Rain that enters a car charging inlet leaves through a port in its underside. Please design the piece that turns this water into a hose of 8 mm bore and 1.5 mm wall, running level toward the car's inside.

The datum is the lower face of a 7.4 mm screw boss, 15.5 mm to one side of the port's axis; it takes a 2.9 mm tapping screw with a 2.4 mm high head. Above the datum, the port starts at 5 mm with a 15.3 mm bore, steps at 8.2 mm to 13.2 mm, and meets the water channel at about 10.6 mm. A 13 × 1.5 O-ring seals in the larger bore.

The inlet passes a panel notch that ends 6 mm below the datum and 20.5 mm to each side. Behind the port, a rubber boot hangs down to 6.2 mm above the datum. No pressure. 20,000 a year.

The hose must fit between boot and notch. With the barb's axis on the datum, a hose of 5.5 mm outer radius clears the boot, and the elbow's body reaches only 5 mm below.

It is injection moulded in PC-ABS V0. Two tapered cores meet inside: a sump of about 10 mm from the spigot, and a 4.6 mm bore from the barb. The sump's floor is within 0.2 mm of the bore's lowest line, so hardly any water stays.

The 13 mm spigot reaches 10 mm up, just short of the channel. A shoulder at 6.2 mm traps the O-ring against the port's step in a 2 mm space. The radial gap is (15.3 − 13) / 2 = 1.15 mm, a squeeze of 23%.

The barb is 8 mm across with a 9 mm bead, and ends 26 mm from the port's axis. A 2.5 mm thick ear reaches the screw boss; one screw is enough without pressure.

The part in FreeCAD (millimetres):

```python
"""Drain elbow. The datum is z = 0 and z points down, along the port's axis; the barb points to -y, the car's inside."""

from math import radians, tan

import FreeCAD as App
import Part
from FreeCAD import Vector

WALL, DRAFT = 2.5, 0.6
POWER = dict(groove=2)
MOUNT_PITCH = 31
BOSS_D = 7.4
CLEAR_D = 3.3
DRAIN_SEAT_D = 15.3
DRAIN_FLOOR = -8.2
SPIGOT_D, SPIGOT_Z, SPIGOT_PLAY, SUMP_D, HOSE_D, DRAIN_BORE, ELBOW_L = 13, -10, 0.2, 9.8, 8, 4.6, 26
DRAIN_SCREW = Vector(MOUNT_PITCH / 2, 0, 0)


def turned(corners):
    """Revolves an outline in (r, z) about z."""
    points = [Vector(u, 0, v) for u, v in corners]
    face = Part.Face(Part.makePolygon(points + points[:1]))
    return face.revolve(Vector(0, 0, 0), Vector(0, 0, 1), 360)


def peg(d, small_z, large_z):
    """A drafted boss or hole on the z axis, d across at its small end."""
    length = abs(large_z - small_z)
    direction = Vector(0, 0, 1 if large_z > small_z else -1)
    return Part.makeCone(d / 2, d / 2 + lean(length), length, Vector(0, 0, small_z), direction)


def lean(length):
    return length * tan(radians(DRAFT))


def rounded(shape, z, radius):
    """Fillets the circular edge at height z."""
    edges = [e for e in shape.Edges if isinstance(e.Curve, Part.Circle) and abs(e.CenterOfMass.z - z) < 0.01]
    return shape.makeFillet(radius, edges)


r, nose = (DRAIN_SEAT_D - SPIGOT_PLAY) / 2, SPIGOT_D / 2
step, top = DRAIN_FLOOR + POWER["groove"], HOSE_D / 2 + 1

barb = turned([(0, 0), (HOSE_D / 2, 0), (HOSE_D / 2, ELBOW_L - 5), (HOSE_D / 2 + 0.5, ELBOW_L - 4.5),
               (HOSE_D / 2 - 0.5, ELBOW_L), (0, ELBOW_L)])
barb.rotate(Vector(0, 0, 0), Vector(1, 0, 0), 90)

elbow = turned([(0, SPIGOT_Z), (nose - lean(step - SPIGOT_Z), SPIGOT_Z), (nose, step), (r, step),
                (r + lean(-step), 0), (r, top), (0, top)])
elbow = rounded(elbow, SPIGOT_Z, 0.4)
elbow = rounded(elbow, top, 3)

# Screw lug, from the middle of the elbow to round the drain screw
x, w = DRAIN_SCREW.x, BOSS_D / 2
lug = Part.Face(Part.Wire([
    Part.LineSegment(Vector(0, -w, 0), Vector(x, -w, 0)).toShape(),
    Part.Arc(Vector(x, -w, 0), Vector(x + w, 0, 0), Vector(x, w, 0)).toShape(),
    Part.LineSegment(Vector(x, w, 0), Vector(0, w, 0)).toShape(),
    Part.LineSegment(Vector(0, w, 0), Vector(0, -w, 0)).toShape(),
])).extrude(Vector(0, 0, WALL))

elbow = elbow.fuse(lug).removeSplitter()
elbow = elbow.fuse(barb).removeSplitter()

bore = peg(DRAIN_BORE, 0, ELBOW_L)
bore.rotate(Vector(0, 0, 0), Vector(1, 0, 0), 90)
elbow = elbow.cut(bore)
elbow = elbow.cut(peg(SUMP_D, top - WALL, SPIGOT_Z))
elbow = elbow.cut(peg(CLEAR_D, 0, WALL).translated(DRAIN_SCREW))

result = elbow.removeSplitter()
Part.show(result)
```
